We need the housing between a robot arm's frame and its tool motor. It holds a hollow strain-wave gear. Heights count up from the frame's top face.

- Frame: Ø41 bore; a bearing's outer ring in it, with its shim, ends at -1.3 and must be held down.
- Lip seal 32 × 38 × 4, with its upper face at 3.1.
- Turning inside: the seal's Ø32 land up to 3.7, a Ø31 bowl up to 7.2, then the gear's Ø28 cup, which flexes and needs Ø30.
- Gear ring Ø40 × 5, seated at 12.8, with six M2 screws on Ø35.
- Motor: pilot Ø40 × 3, face at 21.2; its four M3 screws on Ø46 run on into the frame.
- An M3 proximity sensor, range 1 mm, watches the bowl's rim at 5.7.
- Behind, a second motor 42 mm wide stands with its axis 42.5 mm away.

The gear ring's peak torque is 4.5 N m, and gear and bearing must share one axis closely. Greased inside. 400 a year.

Gear and bearing have to run on one axis, so this is a turned part in 6061-T6. Its lower pilot is 1.3 mm long, 5 µm under 41 mm and held h6. It presses the shimmed bearing ring down as the motor's screws are tightened.

The bore follows what turns inside it: Ø38 for the seal, Ø33 round its land, Ø31.6 round the bowl, Ø30 round the cup and Ø40 for the gear ring. The Ø40 seat runs on to the top, so it centres the motor's pilot too. As drawn, though, only the lower pilot is held to a fit, so the gear ring can sit off the bearing's axis and that need is missed: the seat must be bored to H7 as well. It opens upward and the lower pilot points down, so the part is turned round between the two, and has to be clocked true to 0.01 mm for the second.

Six M2 threads hold the gear ring; at peak each sees 4.5 / 0.0175 / 6 = 43 N sideways, which friction at the ring's seat carries.

An outside of Ø51.5 leaves about 1 mm of wall beyond the M3 holes. That would strike the motor behind, so front and rear are milled flat to 42 mm, which leaves a 0.5 mm gap. A radial M3 thread lets the sensor be set close to the bowl.

CAD program (FreeCAD, mm):

```python
"""Tool gear housing, upright on the gear's axis. The frame's top face lies at z = 12.5 (DECK_Z); the second motor stands toward +X."""

import math

import FreeCAD as App
import Part
from FreeCAD import Vector

CENTRING = 0.005  # off a pilot that centres a strain wave gear, h6 in H7
SHIM = 0.2  # picked from 0.1 to 0.5, so that the pilot clamps the bearing's outer ring
LEAD_IN = 0.3  # chamfer on bores, spigots and shaft ends
PITCH = {2: 0.4, 2.5: 0.45, 3: 0.5, 4: 0.7, 5: 0.8, 6: 0.75, 8: 0.5}
CLEAR = {2: 2.4, 2.5: 2.9, 3: 3.4, 4: 4.5, 5: 5.5}


def polar(radius, angle, z=0):
    return Vector(radius * math.cos(math.radians(angle)), radius * math.sin(math.radians(angle)), z)


def bolt_circle(diameter, count, first, z):
    return [polar(diameter / 2, first + 360 * k / count, z) for k in range(count)]


GEAR_D = 40
GEAR_PCD = 35
GEAR_H = 5
CUP_L = 17.5
CUP_ROOM = 30
DRIVE_D = 51.5
DRIVE_PCD = 46
COVER_W = 62
DECK_Z = 12.5
TOOL_BEARING_D = 41
TOOL_BEARING_END = 11
TOOL_SEAL_BORE, TOOL_SEAL_D, TOOL_SEAL_END = 32, 38, 15.6  # lip seal 32 x 38 x 4, between the gear's grease and the bearing
BOWL_FLOOR = TOOL_BEARING_END + 1.3  # floor of the bowl that turns inside; the gear's heights follow from it
TOOL_CUP_FLOOR_Z = BOWL_FLOOR + 0.5
TOOL_GEAR_END = TOOL_CUP_FLOOR_Z + CUP_L
TOOL_GEAR_Z, TOOL_MOTOR_Z, TOOL_HOUSING_END = TOOL_GEAR_END - GEAR_H, TOOL_GEAR_END + 1.4, TOOL_GEAR_END + 3.4
BOWL_D = 31
BOWL_END = 19.7
SENSOR_ANGLE = 60
SENSOR_Z = 18.2
TOOL_GEAR_BOLTS = bolt_circle(GEAR_PCD, 6, 30, TOOL_GEAR_Z)
DRIVE_BOLTS = bolt_circle(DRIVE_PCD, 4, 45, TOOL_HOUSING_END)
START = TOOL_BEARING_END + SHIM
OUTSIDE = [(TOOL_BEARING_D - CENTRING, DECK_Z), (DRIVE_D, TOOL_HOUSING_END)]
INSIDE = [(TOOL_SEAL_D, TOOL_SEAL_END), (TOOL_SEAL_BORE + 1, TOOL_SEAL_END + 1), (BOWL_D + 0.6, BOWL_END + 0.4),
          (CUP_ROOM, TOOL_GEAR_Z), (GEAR_D, TOOL_HOUSING_END)]
MOTOR_W = 42


def contour(start, steps, inside=False):
    """(radius, z) along one side of a round piece, with a lead-in at its ends and on every step."""
    sign, points, z0 = -1 if inside else 1, [], start
    for k, (d, z1) in enumerate(steps):
        before = sign * (d - steps[k - 1][0]) / 2 if k else d
        after = sign * (d - steps[k + 1][0]) / 2 if k + 1 < len(steps) else d
        c0, c1 = (max(0, min(drop, LEAD_IN)) for drop in (before, after))
        points += [(d / 2 - sign * c0, z0), (d / 2, z0 + LEAD_IN * (c0 > 0)),
                   (d / 2, z1 - LEAD_IN * (c1 > 0)), (d / 2 - sign * c1, z1)]
        z0 = z1
    return [p for k, p in enumerate(points) if not k or math.dist(p, points[k - 1]) > 1e-6]


def section(start, outside, inside):
    """Half section of a round piece, to revolve about Z."""
    points = [Vector(r, 0, z) for r, z in contour(start, outside) + contour(start, inside, True)[::-1]]
    return Part.Face(Part.makePolygon(points + points[:1]))


def drill(shape, points, way, d, depth):
    """Cuts a hole pattern from its points along the given way."""
    for point in points:
        shape = shape.cut(Part.makeCylinder(d / 2, depth, point, way))
    return shape


DOWN = Vector(0, 0, -1)

housing = section(START, OUTSIDE, INSIDE).revolve(Vector(0, 0, 0), Vector(0, 0, 1), 360)
housing = housing.common(Part.makeBox(MOTOR_W, COVER_W, 4 * TOOL_MOTOR_Z,
                                      Vector(-MOTOR_W / 2, -COVER_W / 2, -2 * TOOL_MOTOR_Z)))

# a thread stands at its major diameter, over its core hole
housing = drill(housing, TOOL_GEAR_BOLTS, DOWN, 2 - PITCH[2], 3.9 + 3 * PITCH[2])
housing = drill(housing, TOOL_GEAR_BOLTS, DOWN, 2, 3.9)
housing = drill(housing, DRIVE_BOLTS, DOWN, CLEAR[3], TOOL_HOUSING_END - DECK_Z)
housing = drill(housing, [polar(DRIVE_D / 2, SENSOR_ANGLE, SENSOR_Z)], polar(-1, SENSOR_ANGLE), 3, 10)

result = housing.removeSplitter()
Part.show(result)
```
